The top cover round a mower's stop button and keys is the face the owner sees and strikes. Positions are forward of the rear axle, outward, and up from the key module's flange, in mm. The module is held up against this part by screws at (41, 0) and (9, ±52); its keypad rises through with corners (34, ±26), (−6, ±45) and (−23, ±29) and ends 20.5 up. The lid in front ends along (80, 0, 16.5), (80, 55, 12), (79, 100, 2) and (64, 135, −17). The body below has three screw seats, at (50, ±110, −21) and (−36, 0, −9), each round a 4.6 mm hole at the bottom of a 10.4 mm well and reached from underneath. The body's upper edge, which this part ends just above, runs through (73, 142, −26), (35, 119, −14), (4, 87, −7), (−22, 57, −6), (−41, 28, −4.5) and (−48, 0, −4). A hand may hit the button, at (4, 0), with 100 N. Sun and rain fall on it all season. Annual quantity: 20,000.

Polycarbonate takes the blow without cracking and comes glossy out of a polished cavity. It has to be a black, UV-stabilised grade, as plain polycarbonate turns dull and brittle in the sun. The 100 N land behind all three screws of the key module, so the two at the sides take 100 × 37 / 32 / 2 = 58 N each; the panel's own bosses pass the load on to the body.

The shell is 2.8 mm thick and carries on the lid's curve across a 1 mm seam. A bevel runs round its sides down to the body. It is gated at the edge next to the lid, where the mark is least seen.

The opening follows the keypad with 0.2 to 0.4 mm of gap, and the keys stand at least 3 mm proud, so they are found by touch.

All bosses hang inside, and no screw shows. Three of 8.6 mm go down into the body's wells and set the panel's height on the seats. They have 0.9 mm of play all round in the wells, so it is their screws, with 0.2 mm in the 4.6 mm holes, that place it sideways. Three of 6 mm end at the key module's flange. Their pilots are 3.6 and 2.5 mm, for 4.2 and 2.9 mm tapping screws, as polycarbonate needs about 0.85 of the screw's diameter. Pilots of 3.3 and 2.3 mm, which suit softer plastics, would be too tight, and the bosses might crack in time.

The 8.6 mm bosses are (8.6 − 3.6) / 2 = 2.5 mm thick, where 60% of the shell, 1.7 mm, is the usual limit, and on a plain shell they would leave sink marks in the gloss above. So a groove 1 mm deep and 2 mm wide runs in the shell's inside round the foot of each, and leaves 2.8 − 1 = 1.8 mm of shell there. The bosses themselves stay over the limit, so a faint mark may remain. The groove's bottom is round, with a radius of 1 mm, as the blow passes through these feet and polycarbonate cracks from sharp notches. The shell slopes by more than 20° here, so the groove's sides run straight up; square to the shell, they would catch on the mould's core.

CAD program (build123d, mm):

```python
"""Panel. x runs back from the rear axle, y to the right and z up from the floor; the key module's flange is at z = 271."""

import math
from build123d import *

HOOD = 2.8  # wall of the panel
PANEL_ROWS = [  # crown, between, crease, top of the bevel, edge
    [(-79, 0, 287.5), (-79, 55, 283), (-78, 100, 273), (-67.5, 124.5, 260.5), (-63, 135, 254)],
    [(-42, 0, 288), (-43, 52, 284), (-42, 93, 274.5), (-38, 112, 267), (-36, 122, 260.5)],
    [(0, 0, 287), (-5, 44, 285), (-9, 76, 276), (-6.5, 82, 273.6), (-3, 91, 267.5)],
    [(30, 0, 283), (24, 31, 281), (16, 53, 276), (18, 56, 274.2), (22, 62, 269)],
    [(52, 0, 270.5), (50, 15, 270.5), (46, 26, 270.3), (44.7, 29, 270.3), (42, 35, 270)],
]
KEY_OUTLINE = [(-34, 26, 6), (6, 45, 5), (23, 29, 6)]
PILOT = 3.6  # for 4.2 mm tapping screws in polycarbonate
BOSS_D = 8.6
GROOVE_R = 1  # of the round grooves about the feet of these bosses, which lessen sink marks
SMALL_PILOT = 2.5  # for 2.9 mm
SMALL_BOSS_D = 6
PANEL_BOSSES = [(-50, -110, 250), (-50, 110, 250), (36, 0, 262)]
KEY_BOSSES = [(-41, 0), (-9, -52), (-9, 52)]
KEY_EARS_Z = 271


def lean(height, draft=1.0):
    return abs(height) * math.tan(math.radians(draft))


def cone(at, z0, z1, d0, d1=None):
    """Round about z, d0 across at z0 and d1 at z1."""
    d1 = d0 if d1 is None else d1
    (low, r0), (high, r1) = sorted([(z0, d0 / 2), (z1, d1 / 2)])
    base = Plane((at[0], at[1], low))
    return Solid.make_cylinder(r0, high - low, base) if abs(r0 - r1) < 1e-6 else Solid.make_cone(r0, r1, high - low, base)


def peg(at, tip, root, d, draft=1.0):
    """A drafted boss or core pin, d across at its tip."""
    return cone(at, tip, root, d, d + 2 * lean(root - tip, draft))


def screw_hole(at, mouth, end, d=PILOT):
    """The drafted pilot of a tapping screw."""
    return cone(at, mouth, end, d + 0.05, d + 0.05 - 2 * lean(end - mouth, 0.55))


def outline(corners, z=0, grow=0.0):
    """A closed wire through corners (x, y) or (x, y, radius), grown outward."""
    points = [Vector(c[0], c[1], z) for c in corners]
    turn = math.copysign(1, sum(a.X * b.Y - a.Y * b.X for a, b in zip(points, points[1:] + points[:1])))
    ends = []
    for k, (p, corner) in enumerate(zip(points, corners)):
        a, b = (p - points[k - 1]).normalized(), (points[(k + 1) % len(points)] - p).normalized()
        p += Vector(a.Y + b.Y, -a.X - b.X) * (turn * grow / (1 + a.dot(b)))
        r = corner[2] + grow * math.copysign(1, turn * a.cross(b).Z) if len(corner) > 2 and corner[2] else 0
        half = math.radians(a.get_angle(b)) / 2
        ends.append((p - a * r * math.tan(half), p + (b - a).normalized() * r * (1 / math.cos(half) - 1), p + b * r * math.tan(half)) if r > 0 else (p,))
    edges = []
    for here, after in zip(ends, ends[1:] + ends[:1]):
        edges += [Edge.make_three_point_arc(*here)] if len(here) > 1 else []
        edges.append(Edge.make_line(here[-1], after[0]))
    return Wire(edges)


def ring_of(half):
    """A symmetric outline from the corners of its right half."""
    return half + [(x, -y, *r) for x, y, *r in reversed(half) if y]


def block(corners, tip, root, draft=1.0, grow=0.0):
    """An outline extruded along z; it has its size at the tip and grows toward the root."""
    if not draft:
        return Solid.extrude(Face(outline(corners, tip, grow)), (0, 0, root - tip))
    return Solid.make_loft([outline(corners, tip, grow), outline(corners, root, grow + lean(root - tip, draft))], ruled=True)


def blend(lines, cuts, steps):
    """Lines of points with more lines between them, on curves that are smooth except at the cuts; and where the cuts then lie."""
    out, marks = [lines[0]], [0]
    for first, last in zip([0, *cuts], [*cuts, len(lines) - 1]):
        run = lines[first:last + 1]
        spans = [sum((q - p).length for p, q in zip(a, b)) ** 0.8 for a, b in zip(run, run[1:])]
        rates = [[(q - p) / h for p, q in zip(a, b)] for a, b, h in zip(run, run[1:], spans)]
        slopes = [[(p * k + q * h) / (h + k) for p, q in zip(a, b)] for a, b, h, k in zip(rates, rates[1:], spans, spans[1:])]
        slopes = [[r * 2 - s for r, s in zip(rates[0], slopes[0])], *slopes, [r * 2 - s for r, s in zip(rates[-1], slopes[-1])]] if slopes else rates * 2
        count = steps if len(run) > 2 else 1
        for k, h in enumerate(spans):
            for t in (i / count for i in range(1, count + 1)):
                out.append([a * ((1 + 2 * t) * (1 - t) ** 2) + p * (t * (1 - t) ** 2 * h) + b * (t * t * (3 - 2 * t)) + q * (t * t * (t - 1) * h)
                            for a, b, p, q in zip(run[k], run[k + 1], slopes[k], slopes[k + 1])])
        marks.append(len(out) - 1)
    return out, marks


def net(rows, folds=(), creases=()):
    """The rows filled in to a fine net of points. It is sharp along the rows in folds and the columns in creases."""
    rows, folds = blend([[Vector(p) for p in row] for row in rows], folds, 3)
    columns, creases = blend([list(c) for c in zip(*rows)], creases, 3)
    return [list(r) for r in zip(*columns)], folds, creases


def skin(rows, wall, folds=(), creases=(), inside=(-200, 0, -200)):
    """A sculpted wall: one loft through the rows, a second a wall's thickness toward the point inside, and the rim between them."""
    outer, folds, creases = net(rows, folds, creases)
    n, m = len(outer), len(outer[0])
    cells = [[(outer[i + 1][j + 1] - outer[i][j]).cross(outer[i][j + 1] - outer[i + 1][j]).normalized() for j in range(m - 1)] for i in range(n - 1)]
    wall *= math.copysign(1, sum(cells[i][j].dot(Vector(inside) - outer[i][j]) for i in range(n - 1) for j in range(m - 1)))

    def under(i, j):
        near = [cells[a][b] for a in (i - 1, i) for b in (j - 1, j) if 0 <= a < n - 1 and 0 <= b < m - 1]
        mean = sum(near, Vector()) / len(near)
        return outer[i][j] + mean * (wall / mean.dot(mean))

    def lofted(points):
        wire = lambda row: Wire([Edge.make_spline(row[a:b + 1], parameters=list(range(b - a + 1))) for a, b in zip(creases, creases[1:])])
        return [face for a, b in zip(folds, folds[1:]) for face in Shell.make_loft([wire(row) for row in points[a:b + 1]], ruled=b == a + 1).faces()]

    def border(faces, p, q):
        edge = min((e for f in faces for e in f.edges()), key=lambda e: sum(min((Vector(v) - w).length for v in e.vertices()) for w in (p, q)))
        return edge if (edge @ 0 - p).length < (edge @ 0 - q).length else edge.reversed()

    inner = [[under(i, j) for j in range(m)] for i in range(n)]
    outside, within = lofted(outer), lofted(inner)
    sides = [((a, j), (b, j)) for a, b in zip(folds, folds[1:]) for j in (0, m - 1)] + [((i, a), (i, b)) for a, b in zip(creases, creases[1:]) for i in (0, n - 1)]
    rim = [Face.make_surface_from_curves(border(outside, outer[i][j], outer[k][l]), border(within, inner[i][j], inner[k][l])) for (i, j), (k, l) in sides]
    solid = Solid(Shell(outside + within + rim)).fix()
    solid.points, solid.wall = outer, abs(wall)
    return solid


def left(row):
    return [(x, -y, z) for x, y, z in row]


def over_crown(rows):
    """Rows that start on the middle plane, continued to the left."""
    return [left(row)[:0:-1] + row for row in rows]


def spot(wall, x, y):
    """The point of a skin's outside above (x, y), and its normal there."""
    found = []
    for a, b in zip(wall.points, wall.points[1:]):
        for p, q, r in (t for j in range(len(a) - 1) for t in ((a[j], a[j + 1], b[j]), (b[j + 1], b[j], a[j + 1]))):
            (px, py, _), (qx, qy, _), (rx, ry, _) = p, q, r
            area = (qx - px) * (ry - py) - (qy - py) * (rx - px)
            u, v = (((x - px) * (ry - py) - (y - py) * (rx - px)) / area, ((qx - px) * (y - py) - (qy - py) * (x - px)) / area) if abs(area) > 1e-6 else (-1, -1)
            if min(u, v, 1 - u - v) > -1e-6:
                found.append((p + (q - p) * u + (r - p) * v, (q - p).cross(r - p).normalized() * math.copysign(1, area)))
    return max(found, key=lambda f: f[0].Z)


def height(wall, x, y, depth=0.0):
    point, normal = spot(wall, x, y)
    return point.Z - depth / normal.Z


def rooted(tool, wall, x, y, keep=Keep.BOTTOM):
    """A tool that ends in the middle of the wall."""
    point, normal = spot(wall, x, y)
    return tool.split(Plane(point - normal * (wall.wall * 0.55), z_dir=normal), keep)


def boss(wall, x, y, z, d=BOSS_D):
    """A screw boss that hangs from the wall down to z."""
    return rooted(peg((x, y), z, height(wall, x, y) + 16, d, 0.6), wall, x, y)


def pilot(wall, x, y, z, d=PILOT):
    """Its hole with a lead-in, cored up to the wall."""
    return screw_hole((x, y), z, height(wall, x, y, wall.wall + 0.3) - d / 4, d) + cone((x, y), z, z + 0.8, d + 1, d - 0.4)


def foot_groove(wall, x, y, z, r=GROOVE_R):
    """The two halves of a groove in the wall's inside, about the foot of a boss. Its sides run along z, so that the mould's core leaves it."""
    middle = BOSS_D / 2 + lean(height(wall, x, y, wall.wall) - z, 0.6) + r - 0.05  # the boss is added later, and fills the overlap

    def section(angle):
        out, down = Vector(1, 0, 0).rotate(Axis.Z, angle), Vector(0, 0, -3)
        px, py = x + out.X * middle, y + out.Y * middle
        at = Vector(px, py, height(wall, px, py, wall.wall))
        a, b = at - out * r, at + out * r
        return Wire([Edge.make_three_point_arc(a, at + Vector(0, 0, r), b), Edge.make_line(b, b + down), Edge.make_line(b + down, a + down), Edge.make_line(a + down, a)])

    return [Solid.make_loft([section(start + 20 * k) for k in range(10)]) for start in (0, 180)]


def screw_bosses(wall, places, d=BOSS_D, hole=PILOT):
    add([boss(wall, *at, d) for at in places])
    add([pilot(wall, *at, hole) for at in places], mode=Mode.SUBTRACT)


wall = skin(over_crown(PANEL_ROWS), HOOD, creases=[1, 2, 6, 7])
with BuildPart() as panel:
    add(wall)
    add(block(ring_of(KEY_OUTLINE), 275, 295, 1, 0.2), mode=Mode.SUBTRACT)
    add([half for at in PANEL_BOSSES for half in foot_groove(wall, *at)], mode=Mode.SUBTRACT)
    screw_bosses(wall, PANEL_BOSSES)
    screw_bosses(wall, [(x, y, KEY_EARS_Z) for x, y in KEY_BOSSES], SMALL_BOSS_D, SMALL_PILOT)
    # The groove's cut can fail on the left without an error, so the right half is kept and mirrored
    split(bisect_by=Plane.XZ, keep=Keep.BOTTOM)
    mirror(about=Plane.XZ)

result = panel.part
```
